Four of these a year hold a gearhead's mounting plate square and centred in front of a drive plate, with the shaft coupling in the space between. They stand at the corners of a 150 x 72 mm rectangle about the shaft; both plates have 16 mm bores 6 mm deep for them, and an M10 screw runs along each one's axis from the outer plate into the drive plate. The coupling is 56 mm in diameter, its outer clamp hub lies 93 to 120 mm from the drive plate's face, the gearhead's shaft reaches 25 mm back past the inner face of its 15 mm plate, and the peak torque to be held is 36 N m.

The coupling settles the length. At 122 mm between shoulders it clears the gearhead plate by 2 mm, and the shaft enters its hub by 23 mm. A longer pillar would lose grip there.

Spigots 5 mm long do the centring, so the M10 screw only clamps, through an 11 mm bore. One spigot is 16.04 mm and is pressed into the drive plate. The other is 15.95 mm and lets the outer plate slide on and off for service.

The body is 25 mm bright C45 bar. At 83 mm from the shaft, 36 N m puts 108 N on each pillar; as a cantilever it sees 108 N x 122 mm / 1476 mm³ = 9 MPa.

Everything is round about one axis, so it is turned.

CAD program (CadQuery, mm):

```python
"""Pillar. One spigot is pressed into the drive plate; the other centres the gearhead plate."""

import cadquery as cq

CLEAR = {4: 4.5, 5: 5.5, 6: 6.6, 8: 9, 10: 11, 12: 13.5, 16: 17.5}
LEAD_IN = 0.5
SPIGOT_L = 5
PILLAR_D = 25
PILLAR_L = 122
PILLAR_SPIGOT = 16

result = (
    cq.Workplane("XY")
    .circle(PILLAR_D / 2)
    .extrude(PILLAR_L)
    .faces("<Z")
    .workplane()
    .circle((PILLAR_SPIGOT + 0.04) / 2)
    .extrude(SPIGOT_L)
    .faces(">Z")
    .workplane()
    .circle((PILLAR_SPIGOT - 0.05) / 2)
    .extrude(SPIGOT_L)
    .faces("<Z or >Z")
    .edges()
    .chamfer(LEAD_IN)
    .faces(">Z")
    .workplane()
    .hole(CLEAR[10])
)
```
